This is the middle panel of a minibus's front bumper: a cover, not a crash member.

Datum: x from the middle, y rearward from the front axle, z from the road, in mm.
- Outer face flush with the corner panels: radius 3,000 in plan, y = -775 at x = 0. Corner panels begin at x = ±660, a trim strip above at z = 905; the strip stands 2 proud.
- Two frame tubes, 40 high at z = 322 and 885, lie 4 behind the outer face.
- The corner panels' lamp hollows run on into it. Their flat floor lies on the line from (441, -742) to (1,000, -566), from z = 394 to 544 at the seam; walls lean 52 degrees.
- Number plate 440 x 216 centred at z = 482, on a flat at y = -765; M6 at x = ±105, z = 567.
- A 2 kg sensor pod: 4.8 mm screws at x = ±76, z = 640 and 840; leads at x = 0, z = 698 and 818.
- Towing access, 25 across, at x = -275, z = 422.
- Stones, salt, sun. 50 a year.

Fifty large, shallow panels a year suit vacuum forming in ABS: the tool is cheap and the sheet takes paint. A 4.5 mm sheet gives a wall of about 4, which brings the inside face onto the two frame tubes for bonding.

Everything must leave the mould straight forward. The lamp hollows allow that, as their walls lean 52 degrees. I lean the walls of the number plate's seat 45 degrees. The rims are rounded, 14 mm at the hollows and 10 at the plate, so that the sheet doesn't thin at a sharp edge. It would thin at a sharp foot too, so the mould maker rounds the feet of the same walls to a radius of 5 mm on the outer face. The walls rise from their floors by only 38 degrees at the hollows and 45 at the seat, so that this fills the feet by 0.3 and 0.4 mm. The program draws them sharp, and a note in it gives the mould maker the radius. At the seat that takes 2 of the 4 mm above and below the plate. I ask the corner panels' designer for the same radius in their hollows, so that both meet at the seams. The hollows and the seat also stiffen the open span between the tubes.

The panel is trimmed to x = ±656 and from z = 305 to 903. That leaves 4 mm at each corner panel and 2 mm above.

The holes are drilled after forming: four of 5 mm for the pod's screws, two of 12 for its leads, two of 6.6 for the plate and one of 25 for towing.

The towing hole needs a socket in the frame behind it. The nearest tubes are too light to tow by: the lower frame tube, 80 mm below the hole's centre, and a post 85 mm to its side. I ask the frame's designer for a socket for the towing eye, threaded M20, in line with the hole at x = -275 and z = 422. It must bear a pull of half the laden bus's weight, so it is to be braced up to the front rails at x = ±380, whose undersides lie at z = 745. The braces must stay ahead of y = -610, where the steering gear's plate begins, and the hoses and leads that cross there must pass round them. Until the frame has this socket, the bus can't be towed from here.

CAD program (CadQuery, mm):

```python
"""Bumper centre."""

import math
import cadquery as cq

HALF_WIDTH = 1040
NOSE_Y, NOSE_R, NOSE_CORNER = -775, 3000, 200
BUMPER_Z = 305
KNEE_Z = 905
CAP = 4
BUMPER_SEAM = 658
PLATE_H = 220
PLATE_Z = 482
PLATE_Y = -765
SCOOP_FROM, SCOOP_TO = (441, -742), (1000, -566)
TOW_EYE = (-275, 422)
RADAR, FLASH_LIDAR = (132, 112, 35), (122, 54, 45)
SENSOR_LEAD = (0, 18)
SIDES = (1, -1)
FLARE = 1.5
SCOOP_WAY = (cq.Vector(*SCOOP_TO) - cq.Vector(*SCOOP_FROM)).normalized()
SCOOP = cq.Plane(origin=(*SCOOP_FROM, 0), xDir=SCOOP_WAY, normal=(SCOOP_WAY.y, -SCOOP_WAY.x, 0))
SCOOP_OUTLINE = [(-60, 395), (620, 395), (620, 700), (420, 625), (-60, 420)]
NUMBER_PLATE, PLATE_SCREWS = cq.Plane.named("XZ", (0, PLATE_Y, PLATE_Z)), [(-105, 85), (105, 85)]
PLATE_OUTLINE = [(-300, -PLATE_H / 2 - 1), (300, -PLATE_H / 2 - 1), (300, PLATE_H / 2 + 1), (-300, PLATE_H / 2 + 1)]
STACK_FACE = -835
STACK_SEATS = [((0, STACK_FACE - 40, 680), RADAR), ((0, STACK_FACE, 800), FLASH_LIDAR)]


def lower_nose(t):
    """The nose of the body, inset t from its skin."""
    turn = math.asin((HALF_WIDTH - NOSE_CORNER) / (NOSE_R - NOSE_CORNER))
    last = math.radians(90 - FLARE)
    x0, y0 = HALF_WIDTH - NOSE_CORNER, NOSE_R - (NOSE_R - NOSE_CORNER) * math.cos(turn)
    r = NOSE_CORNER - t
    a, b, c = [(x0 + r * math.sin(w), y0 - r * math.cos(w)) for w in (turn, (turn + last) / 2, last)]
    d = (c[0] + 600 * math.cos(last), c[1] + 600 * math.sin(last))
    flip = lambda p: (-p[0], p[1])
    return (
        cq.Workplane("XY", origin=(0, NOSE_Y, 200))
        .moveTo(*flip(d))
        .lineTo(*flip(c))
        .threePointArc(flip(b), flip(a))
        .threePointArc((0, t), a)
        .threePointArc(b, c)
        .lineTo(*d)
        .close()
        .extrude(800)
    )


def pocket(points, t, lean, depth=150):
    """The room over a floor on z = 0 whose walls lean out, with floor and walls moved t into the material."""
    a = math.radians(lean)
    floor = cq.Wire.makePolygon(points, close=True)
    floor = floor.fillet2D(10, floor.Vertices())

    def grown(z):
        wire = floor.offset2D(t / math.cos(a) + z * math.tan(a) + 1, "arc")[0]
        return wire.moved(cq.Location((0, 0, z)))

    return cq.Solid.makeLoft([grown(-t), grown(depth)], True)


def sunk(body, recess, r):
    """The body less a recess whose rim is rounded."""
    skins = [body.val().Shells()[0], recess.Shells()[0]]

    def on_rim(edge):
        middle = cq.Vertex.makeVertex(*edge.positionAt(0.5).toTuple())
        return all(middle.distance(skin) < 0.01 for skin in skins)

    return body.cut(recess, clean=False).edges().filter(on_rim).fillet(r)


def bumper_form(t):
    """The feet of the hollows' and the plate seat's walls are drawn sharp: the mould rounds them to 5 mm on the outer face."""
    scoop = pocket(SCOOP_OUTLINE, t, 52).moved(cq.Location(SCOOP))
    plinth = pocket(PLATE_OUTLINE, t, 45, 30).moved(cq.Location(NUMBER_PLATE))
    body = sunk(lower_nose(t), scoop, 14 - t)
    body = sunk(body, scoop.mirror("YZ"), 14 - t)
    return sunk(body, plinth, 10 - t)


def nose_hole(d, x, z):
    """A hole square to the curve of the nose."""
    a = math.asin(x / NOSE_R)
    place = cq.Plane(
        origin=(x, NOSE_Y + NOSE_R * (1 - math.cos(a)), z),
        xDir=(math.cos(a), math.sin(a), 0),
        normal=(math.sin(a), -math.cos(a), 0),
    )
    return cq.Workplane(place).workplane(offset=3).circle(d / 2).extrude(-13)


keep = (
    cq.Workplane("XY")
    .box(2 * (BUMPER_SEAM - 2), 900, KNEE_Z - 2 - BUMPER_Z, centered=(True, False, False))
    .translate((0, -900, BUMPER_Z))
)

outer, inner = bumper_form(0), bumper_form(CAP)
part = outer.cut(inner).intersect(keep)

# A hole in the cap behind each sensor, in line with its lead
for seat, size in STACK_SEATS:
    part = part.cut(
        cq.Workplane("XZ", origin=seat).workplane(offset=-size[2]).moveTo(*SENSOR_LEAD).circle(6).extrude(-300)
    )

# For the screws that hold the lower stack from behind
for s in SIDES:
    for z in (640, 840):
        part = part.cut(nose_hole(5, 76 * s, z))

# Number plate screws
part = part.cut(
    cq.Workplane(NUMBER_PLATE).workplane(offset=1).pushPoints(PLATE_SCREWS).circle(6.6 / 2).extrude(-11)
)

# Tow eye
part = part.cut(nose_hole(25, *TOW_EYE))

result = part
```
